A pale trim panel covers the crank side of a fishing reel's cast body and runs up its stem. It is seen all the time and carries no load but a hand's grip.

Datum: x rearward from the crank axis, y down from the spool axis, z out from the middle plane.
- Outer face continues the body's curved flank, about z 12.5 at the crank.
- Covers y 7 to −57; the body can give up to 2 mm of depth under it.
- Goes round the body's 18.3 mm ring at x 0, y −8.
- May be held only from inside: a bore at x −1.5, y −27.5 narrows from 5.1 mm at its mouth to 4.7 mm at its end at z 5, with a 2.4 mm screw hole behind it.
- The body's wall is pierced at x −9.15 to −4.85, y 5.35 to 6.6.
- No mark on the visible face.
- Rain and sun; 50,000 a year.

A coloured, curved skin without load suits moulded ABS, which needs no paint if it is stabilised against sunlight. The wall is 1.5 mm, inside the 2 mm that the body can give, and the edge stands 0.1 mm inside the recess all round. The hole is 18.6 mm, which leaves 0.15 mm round the ring.

Since no screw may show, a boss on the back, 4.8 mm at its foot and 4.6 mm at its end, reaches down the bore to z 5. Its 1.75 mm hole takes a 2.2 mm tapping screw from inside. On a plain skin the boss would leave a sink mark on the face: its wall is 1.5 mm, as thick as the skin, where about 0.9 mm is the limit. So the skin is thinned to 1 mm at the boss's foot, by a groove 1 mm wide and 0.5 mm deep round it and by a hole as deep as the groove; the thickest spot falls from 1.9 to 1.6 mm, close to the skin's own 1.5 mm.

The gate must not mark the face either. A tab 4 mm wide reaches through the opening in the body's wall to z 8.5, and the plastic enters under its free end. Any stub left there is hidden inside the body.

The model, in CadQuery:

```python
"""Side panel."""

from math import radians, sin, tan
import cadquery as cq

BODY_ROWS = [
    (-13, 21.5, 35.5, 21.5, 4.6, 1.5, 17, 3.6, 2.4), (-13, 17, 36, 17, 8.7, 1.5, 18, 7.5, 3.2), (-13, 12, 36.3, 12, 11.4, 1.5, 18, 10, 3.8),
    (-13, 6, 36.3, 6, 12.5, 1.5, 16, 11, 4.4), (-13, 0, 36, 0, 12.5, 1.5, 14, 11, 4.6), (-13, -7, 33, -7, 12.5, 1.5, 12.5, 11, 4.8),
    (-13, -15, 27, -15, 12.5, 2, 11.5, 10.5, 4.8), (-12.9, -22, 20.5, -23, 12.4, 6.5, 11, 7.8, 4.8), (-11.6, -29, 13, -32.5, 11.5, 9, 10.5, 5.5, 4.6),
    (-11.8, -36, 5.5, -41.5, 9.8, 6.5, 8.5, 4.4, 4.2), (-16, -43.5, -3, -50, 8, 5.2, 7, 3.5, 3.4), (-21.5, -50.5, -11, -57.5, 6.5, 4.5, 5.5, 2.9, 2.7),
    (-26.5, -57.5, -17.5, -64, 5.4, 4, 4.5, 2.3, 2.3), (-30.2, -65, -21.7, -70.3, 4.9, 3.8, 3.8, 1.8, 1.8), (-32.4, -73, -23.5, -76, 4.8, 3.5, 3.5, 1.6, 1.6),
    (-33.6, -80, -24.2, -81.5, 4.8, 3.5, 3.5, 1.5, 1.5), (-34.4, -86, -24, -87.2, 4.8, 4, 4, 1.2, 1.2), (-37.5, -89.8, -21, -91.6, 5.4, 7, 7, 1.2, 1.2),
    (-43, -91.9, -16, -94.9, 5.8, 12, 12, 1.2, 1.2), (-46.5, -93.9, -13, -97.6, 6, 15, 15, 1.2, 1.2), (-47, -95.9, -13, -99.7, 6, 15, 15, 1.2, 1.2)]
DRAFT = 2
PANEL = [(-11, 6.6), (-11, -25.5, 30), (-9.3, -36, 14), (-24.7, -56.6), (-19.5, -56.6, 5), (-7, -41.5, 30), (10.5, -19.5, 30), (17.5, -1, 8), (2, 6.8, 15)]  # ends 1 to 2 short of the body's front
PANEL_THICK, PANEL_HOLE, PANEL_SCREW = 1.5, 18.6, (-1.5, -27.5, 3.5)  # screwed from inside
BOSS_RELIEF = (6.8, 0.5)  # diameter and depth; thins the skin at the boss's foot against a sink mark
PANEL_TAB, PANEL_TAB_Z = (-9, -5, 5.5, 8), 8.5  # reaches through the body's wall and takes the gate on its free end
OFFSET = 8


def outline(corners, z):
    """Lines and tangent arcs through corners (x, y, radius), from a sharp first corner, drawn at height z."""
    points = [cq.Vector(c[0], c[1]) for c in corners]
    sketch = cq.Workplane("XY", origin=(0, 0, z)).moveTo(*corners[0][:2])
    for k in range(1, len(corners)):
        c, p = corners[k], points[k]
        if len(c) < 3:
            sketch = sketch.lineTo(p.x, p.y)
            continue
        a, b = (points[k - 1] - p).normalized(), (points[(k + 1) % len(points)] - p).normalized()
        half = a.getAngle(b) / 2
        start, end = p + a * (c[2] / tan(half)), p + b * (c[2] / tan(half))
        middle = p + (a + b).normalized() * (c[2] / sin(half) - c[2])
        sketch = sketch.lineTo(start.x, start.y).threePointArc((middle.x, middle.y), (end.x, end.y))
    return sketch.close()


def body_section(fx, fy, rx, ry, half, front, rear, front_flank, rear_flank):
    span, lean, edges = cq.Vector(rx - fx, ry - fy), tan(radians(DRAFT)), []
    for side in (1, -1):
        at = lambda s, z: cq.Vector(fx, fy, side * z) + span.normalized() * (s % span.Length)
        a, b, c, d = at(front_flank * lean, front_flank), at(front, half), at(-rear, half), at(-rear_flank * lean, rear_flank)
        edges += [
            cq.Edge.makeLine(cq.Vector(fx, fy, 0), a),
            cq.Edge.makeBezier([a, at(0.38 * front, half - 0.38 * (half - front_flank)), b]),
            cq.Edge.makeLine(b, c),
            cq.Edge.makeBezier([c, at(-0.4 * rear, half - 0.4 * (half - rear_flank)), d]),
            cq.Edge.makeLine(d, cq.Vector(rx, ry, 0)),
        ]
    return cq.Wire.assembleEdges(edges)


def panel_plan():
    hole = cq.Workplane("XY", origin=(0, -OFFSET, 10)).circle(PANEL_HOLE / 2).extrude(4)
    return outline(PANEL, 0.2).offset2D(-0.1).extrude(13.8).cut(hole)


def panel_boss():
    x, y, z = PANEL_SCREW
    height = 11.4 - (z + 1.5)  # ends within the thinned skin
    boss = cq.Solid.makeCone(2.4 - height * tan(radians(1)), 2.4, height, cq.Vector(x, y, z + 1.5))
    hole = cq.Workplane("XY", origin=(x, y, 4)).circle(1.75 / 2).extrude(8)  # right through; the thinned skin closes it
    return cq.Workplane(obj=boss).cut(hole)


def panel_tab():
    x0, x1, y0, y1 = PANEL_TAB
    tab = cq.Workplane("XY").box(x1 - x0, y1 - y0, 11.5 - PANEL_TAB_Z, centered=False)
    return tab.translate((x0, y0, PANEL_TAB_Z)).intersect(panel_plan())


body = cq.Workplane(obj=cq.Solid.makeLoft([body_section(*row) for row in BODY_ROWS]))
panel_bed = body.translate((0.3, 0, -PANEL_THICK))
boss_room = cq.Workplane("XY", origin=(*PANEL_SCREW[:2], 9)).circle(BOSS_RELIEF[0] / 2).extrude(4)
boss_relief = panel_bed.translate((0, 0, BOSS_RELIEF[1])).intersect(boss_room)  # follows the curved face

result = (
    body.intersect(panel_plan())
    .cut(panel_bed)
    .cut(boss_relief)
    .union(panel_boss())
    .union(panel_tab())
)
```
